Design the short upright that links a gripper's horizontal crank to the flange above it. Measure heights from the crank's axis. The crank is a steel tube of 60.3 mm outside diameter that meets this piece in a square corner. The flange's underside is at 211 mm; its bore is 60.6 mm and the upright enters it by 4 mm. Two flat side plates lie against the corner's flanks, and four ribs stand against the top 56 mm below the flange. A 10 mm hose and cables of 6 and 7 mm run down inside and turn into the crank. The piece carries 2.3 kN, and its bending moment swings from 360 N·m one way to 220 N·m the other at each of 800,000 picks. Twenty are needed yearly.

Fatigue governs here. Each pick swings the moment by 580 N·m. A 60.3 × 8 mm tube has a section modulus of 15.3 cm³, so the stress swings by 38 MPa. A 4 mm wall would give 62 MPa, before the sharp corner raises it. The thicker wall also gives the corner seam more metal, and its 44.3 mm bore still passes the hose and both cables with room to bend.

The material is S355 tube, sawn to length. The lower end is cut at 45°, so that it meets an equal cut on the crank and the two walls line up all round.

On its centre line the tube is 215 mm long: 211 mm to the flange and 4 mm into it. The top is cut square. No holes are drilled, because the lines enter and leave by the open ends.

The part in build123d (millimetres):

```python
"""Drop tube."""

from build123d import *

MAST_D, MAST_WALL = 60.3, 8  # the wall takes 38 MPa a pick at the rated load
CRANK_Z = 811
FLANGE_T = 12
FLANGE_TOP = 1034
FLANGE_SOCKET = 4
DROP_L = FLANGE_TOP - FLANGE_T + FLANGE_SOCKET - CRANK_Z
d = MAST_D
wall = MAST_WALL
length = DROP_L
mitred = (True, False)

with BuildPart() as tube:
    with BuildSketch(Plane.XY.offset(-d * mitred[0])):
        Circle(d / 2)
        Circle(d / 2 - wall, mode=Mode.SUBTRACT)
    extrude(amount=length + d * sum(mitred))
    if mitred[0]:
        split(bisect_by=Plane((0, 0, 0), z_dir=(1, 0, 1)), keep=Keep.TOP)
    if mitred[1]:
        split(bisect_by=Plane((0, 0, length), z_dir=(1, 0, 1)), keep=Keep.BOTTOM)

result = tube.part
```
